The pump line of a vacuum oven ends at the chamber's back wall. This part gives the line a threaded, gas-tight connection there.

Requirements:
- The wall is 304 stainless, 2.5 mm thick, with a 12 mm hole. The joint to it must be tight from the chamber's side, with no gap there to trap vapour.
- A tube connector screws in from outside, square to the wall: G1/4 to ISO 228 (13.16 × 1.337 mm), with a stud 12 mm long.
- The connector seals on a flat copper ring, 13.5 × 18 × 1.5 mm.
- The connector's bore is 7.73 mm; don't choke it.
- Insulation round the part leaves a slot 30 mm wide and 60 mm deep.
- Full vacuum inside, wall at up to about 250 °C, water and solvent vapour.
- 600 a year.

It has to be welded to a 304 wall, so it is turned from 304 bar. A spigot of 11.8 mm enters the 12 mm hole and ends flush with the wall's inner face. The weld is then made from inside and leaves no crevice toward the vacuum.

The thread sets the length. The stud is 12 mm long; I tap 15.5 mm deep and drill 18.5 mm, so that the tap has room to run out. A body 22 mm long keeps solid metal at its foot for the 8 mm passage, which is wider than the connector's bore.

The body is 20 mm in diameter. That leaves 3.4 mm of wall outside the thread, and a flat end face 19 mm across for the 18 mm sealing ring. A chamfer at the thread's mouth leads the stud in.

The model, in CadQuery:

```python
"""Vacuum boss."""

import cadquery as cq

LEAD_IN = 0.3  # chamfer at the mouth of a bore or the end of a spigot
G14 = dict(d=13.16, drill=11.8, tapped=15.5, drilled=18.5)  # ISO 228 G1/4, studs and ports to ISO 1179
WALL = 2.5
VACUUM = dict(thread=G14, boss=20, spigot=12, passage=8)
BOSS_L = 22


def turned(profile):
    """Revolves an outline of (radius, z) about Z."""
    return cq.Workplane("XZ").polyline(profile).close().revolve(360, (0, 0, 0), (0, 1, 0))


def pipe_port(mouth, thread):
    """A tapped port to ISO 228, which is sealed on its face."""
    d, drill = thread["d"], thread["drill"]
    tapped, drilled = mouth - thread["tapped"], mouth - thread["drilled"]
    return turned([
        (0, mouth),
        (d / 2 + LEAD_IN, mouth),
        (d / 2, mouth - LEAD_IN),
        (d / 2, tapped),
        (drill / 2, tapped),
        (drill / 2, drilled),
        (0, drilled - 0.3 * drill),  # point of 118 degrees
    ])


line = VACUUM

spigot, r = line["spigot"] / 2 - 0.1, line["boss"] / 2
result = (
    turned([(0, -WALL), (spigot - LEAD_IN, -WALL), (spigot, LEAD_IN - WALL), (spigot, 0), (r, 0), (r, BOSS_L - 0.5), (r - 0.5, BOSS_L), (0, BOSS_L)])
    .faces(">Z").workplane().hole(line["passage"])
    .cut(pipe_port(BOSS_L, line["thread"]))
)
```
